A robot vacuum's dust bin has a loose flat lid, and something must seal the lid and keep it on while the bin is carried to the waste. Positions are from the centre of the bin's mouth.

- The mouth is 59.4 mm in x by 120.4 mm in y, with corners of 1.2 mm and smooth plastic walls.
- An upright filter stands inside the +x wall. The air flow presses its soft rim on that wall, round the way out to the fan. Its top edge spans x 20.7 to 29.7 and y ±29, and lies 2 mm below the rim. No dust may pass over it.
- The lid lies on the rim. The seal is bonded to its underside, round a locating rib 2 mm deep that measures 37.8 × 98.8 mm outside.
- Suction in the bin reaches 25 kPa.
- The owner opens it by hand, and may rinse it.
- One per robot, 200,000 a year.

Sealing the mouth, gripping the lid and covering the filter can all be done by one flat ring of rubber, so no latch is needed. EPDM stands water and stays springy, and a flat shape can be die cut from sheet without a mould.

The ring measures 60.2 × 121.2 mm outside, 0.4 mm larger than the mouth on each side. Pushed in, it wedges against the walls, which seals the joint and holds the lid by friction. Suction only pulls the lid down harder.

Its thickness of 2 mm fills the space between lid and filter, so the underside lies on the filter's top edge. It only touches there, without squeeze, and a scatter of a few tenths in sheet or filter can leave a gap. The ring alone therefore doesn't keep dust from the fan: the filter's soft rim on the wall must do that. The band is 11 mm wide so as to lie over the whole of that top edge: it runs from x 19.1 to the wall and covers the filter with 1.6 mm to spare. The same width goes all round and gives the adhesive a broad face. It leaves an opening of 38.2 × 99.2 mm, 0.2 mm clear of the lid's rib on each side.

The part in build123d (millimetres):

```python
"""Bin seal. It wedges into the bin's rim, which holds the lid on, and lies on the filter.

The centre of the bin's mouth is at x 27.5, y 0 here; z = 0 is the seal's underside, and the lid lies on z = 2.
"""

import math
from build123d import *

DRAFT = 0.7  # degrees, on most moulded walls
BIN_X = (-4, 59)
BIN_HALF = 62
BIN_CORNER = 3
ADD = Mode.ADD
TOOL = Mode.PRIVATE


def outline(*corners):
    """A polygon; a third number rounds its corner."""
    spots, ends, edges = [Vector(c[0], c[1]) for c in corners], [], []
    for k, corner in enumerate(corners):
        here, r = spots[k], corner[2] if len(corner) > 2 else 0
        back, on = (spots[k - 1] - here).normalized(), (spots[(k + 1) % len(spots)] - here).normalized()
        half = math.radians(back.get_angle(on)) / 2
        ends.append((here + back * (r / math.tan(half)), here + (back + on).normalized() * (r / math.sin(half) - r), here + on * (r / math.tan(half))) if r else (here, None, here))
    for k, (start, middle, end) in enumerate(ends):
        if (ends[k - 1][2] - start).length > 1e-6:
            edges.append(Edge.make_line(ends[k - 1][2], start))
        if middle is not None:
            edges.append(Edge.make_three_point_arc(start, middle, end))
    return Face(Wire(edges))


def rect(x0, x1, y0, y1, r=0):
    return outline((x0, y0, r), (x1, y0, r), (x1, y1, r), (x0, y1, r))


def prism(sketch, z0, z1, mode=ADD, draft=DRAFT, plane=Plane.XY):
    """Extrudes a sketch, or a list of them, from z0 to z1; it narrows on the way by its draft."""
    way = plane.z_dir * math.copysign(1, z1 - z0)
    faces = [plane.offset(z0) * face for one in (sketch if isinstance(sketch, list) else [sketch]) for face in one.faces()]
    if not draft:
        return extrude(faces, abs(z1 - z0), way, mode=mode)
    solids = [extrude(face, abs(z1 - z0), way, mode=TOOL).solid() for face in faces]
    solids = [s.draft([f for f in s.faces() if abs(f.normal_at().dot(way)) < 0.5], Plane(plane.offset(z0).origin, z_dir=way), draft) for s in solids]
    return Part(solids) if mode == TOOL else add(solids, mode=mode)


def block(sketch, z0, z1, mode=ADD):
    return prism(sketch, z0, z1, mode, 0)


def bin_plan(grow=0.0, front=BIN_X[0], r=0):
    return rect(front - grow, BIN_X[1] + grow, -BIN_HALF - grow, BIN_HALF + grow, r or BIN_CORNER + grow)


with BuildPart() as seal:
    block(bin_plan(-1.4) - bin_plan(-12.4, r=1), 0, 2)

result = seal.part
```
